The battery hatch of a survey drone is smooth and painted, and crews open it with gloves on. They tilt its front edge up 5°, draw the hatch 17 mm forward to unhook its rear, then lift it away. They need something to hold.

- Sit on the hatch's crown, which climbs rearward at about 15°; its surface is given.
- Stay between the hatch's front edge and its screw. The screw's axis is 49 mm behind that edge and its head is 7.6 mm across.
- Stand no more than 8 mm proud, to limit drag.
- Take a pull of 20 N, upward or forward.
- Leave the hatch's thin shell undrilled, so that it stays watertight.
- Withstand sun and rain.
- 150 a year.

With no holes allowed, the grip has to be bonded. Its underside therefore copies the crown with 0.1 mm left for adhesive. Sintered PA12 gives that curved face without a tool, and paint protects it outdoors.

It is a ridge 21 mm long, 7 mm wide and about 5 mm high, with round ends. Two fingers pinch its sides to tilt the hatch. The upright rear end gives them a face to push against when the hatch goes forward.

The footprint is about 136 mm², so 20 N loads the bond to 0.15 MPa. The ridge ends 8 mm ahead of the screw's axis, which leaves 4 mm to the screw's head.

CAD program (CadQuery, mm):

```python
"""Hatch grip, where it sits on the aircraft.

y runs aft and z up; the hatch's front edge is at y = -391 and its screw's axis at y = -342.
"""

import math
import cadquery as cq

GLUE = 0.1  # bond line
HULL_ROWS = [
    (-562, 336, 9, 333, 13, 323, 9, 310, 3, 4, 4),
    (-545, 359, 19, 353, 32, 324, 20, 293, 8, 8, 11),
    (-500, 391, 46, 383, 60, 330, 40, 279, 12, 12, 20),
    (-390, 438, 92, 425, 103, 350, 80, 268, 12, 16, 30),
    (-240, 472, 121, 457, 123, 360, 115, 262, 4, 18, 34),
    (-80, 493, 127, 479, 127, 365, 127, 260, 0, 19, 34),
    (110, 510, 127, 501, 127, 365, 127, 260, 0, 19, 34),
    (330, 481, 127, 468, 127, 365, 127, 260, 0, 19, 34),
    (530, 467, 107, 456, 107, 370, 103, 273, 1, 18, 32),
    (780, 458, 74, 451, 75, 378, 68, 299, 5, 16, 26),
    (960, 446, 57, 440, 59, 375, 49, 314, 9, 16, 20),
    (1122, 420, 40, 413, 50, 368, 37, 321, 9, 16, 16),
]
NOSE_Y = HULL_ROWS[0][0]
DEADRISE = 3  # degrees of V in the belly
HATCH_GRIP = ((-371, -350), 7, 5)
FAR = 2000


def between(rows, at):
    """A row at any station, on curves that pass through the given rows and never overshoot them."""
    def rate(i):
        return [(b - a) / (rows[i + 1][0] - rows[i][0]) for a, b in zip(rows[i][1:], rows[i + 1][1:])]

    def slope(i):
        if i in (0, len(rows) - 1):
            return rate(min(i, len(rows) - 2))
        return [2 * p * q / (p + q) if p * q > 0 else 0 for p, q in zip(rate(i - 1), rate(i))]

    k = max(min(sum(r[0] <= at for r in rows) - 1, len(rows) - 2), 0)
    h = rows[k + 1][0] - rows[k][0]
    t = (at - rows[k][0]) / h
    return [(1 + 2 * t) * (1 - t) ** 2 * a + t * (1 - t) ** 2 * h * p + t * t * (3 - 2 * t) * b + t * t * (t - 1) * h * q
            for a, b, p, q in zip(rows[k][1:], rows[k + 1][1:], slope(k), slope(k + 1))]


def curve(points):
    return cq.Edge.makeSpline(points, parameters=list(range(len(points))))


def station(y):
    """Stations crowd toward the nose, which rounds it."""
    return math.sqrt(y - NOSE_Y + 4)


def stations(y0, y1):
    """The sections of a loft, with two more close to each end."""
    count = max(4, round(station(y1) - station(y0)), round((y1 - y0) / 30))
    steps = [0.1, 0.4, *range(1, count), count - 0.4, count - 0.1]
    return [y0, *((station(y0) + (station(y1) - station(y0)) * k / count) ** 2 + NOSE_Y - 4 for k in steps), y1]


def hull_net(y):
    """The control points x + iz of the half section at y, from the crown to the keel."""
    top, cx, cz, sx, sz, bx, keel, rise, chine_blend, bilge_blend = between([(station(r[0]), *r[1:]) for r in HULL_ROWS], station(y))
    vee = math.tan(math.radians(DEADRISE)) * bx
    crown, chine, side = complex(0.45 * cx, top - 0.2 * (top - cz)), complex(cx, cz), complex(sx, sz)
    bilge, belly = complex(bx, keel + vee + rise), complex(0.4 * bx, keel + 0.4 * vee + 0.1 * rise)

    def toward(a, b, blend):
        return a + (b - a) * min(blend / abs(b - a), 0.62)

    return [-crown.conjugate(), 1j * top, crown, toward(chine, crown, chine_blend), chine, toward(chine, side, chine_blend), side,
            toward(bilge, side, bilge_blend), bilge, toward(bilge, belly, bilge_blend), belly, 1j * keel, 2j * keel - belly]


def hull_frame(y, u):
    """The point of the skin at y, u (0 crown, 10 keel), and its outward normal."""
    def point(y, u):
        k = max(min(int(u), 9), 0)
        t = u - k
        weights = ((1 - t) ** 3, 3 * t ** 3 - 6 * t * t + 4, -3 * t ** 3 + 3 * t * t + 3 * t + 1, t ** 3)
        return sum(p * w for p, w in zip(hull_net(y)[k:], weights)) / 6

    here, across = point(y, u), 1j * (point(y, u + 0.01) - point(y, u - 0.01))
    across /= abs(across)
    flare = ((point(y + 0.1, u) - point(y - 0.1, u)) / across).real / 0.2
    return cq.Vector(here.real, y, here.imag), cq.Vector(across.real, -flare, across.imag).normalized()


def hull_point(y, u, inset=0.0):
    """The point in the same section that lies inset under the skin."""
    point, normal = hull_frame(y, u)
    depth = inset / (1 - normal.y ** 2)
    if u == 10:
        return cq.Vector(0, y, point.z - inset / normal.z)
    return cq.Vector(point.x - normal.x * depth, y, point.z - normal.z * depth)


def hull_wire(y, inset):
    half = [hull_point(y, k / 2, inset) for k in range(21)]
    other = [cq.Vector(-p.x, y, p.z) for p in half]
    return cq.Wire.assembleEdges([curve(other[:15:-1]), curve(other[16:0:-1] + half[:17]), curve(half[16:])])


def hull(inset, y0, y1):
    """All of the fuselage from y0 to y1 that lies deeper than inset."""
    return cq.Workplane(obj=cq.Solid.makeLoft([hull_wire(y, inset) for y in stations(y0, y1)]))


def crown_rib(ends, width, height):
    """Bonded along the crown of a hatch."""
    outline = cq.Sketch().rect(width, ends[1] - ends[0]).vertices().fillet(width / 2 - 0.01)
    return (
        cq.Workplane("XY", origin=(0, sum(ends) / 2, 395))
        .placeSketch(outline)
        .extrude(FAR - 395)
        .intersect(hull(-height, ends[0] - 10, ends[1] + 10))
        .cut(hull(-GLUE, ends[0] - 11, ends[1] + 11))
    )


result = crown_rib(*HATCH_GRIP)
```
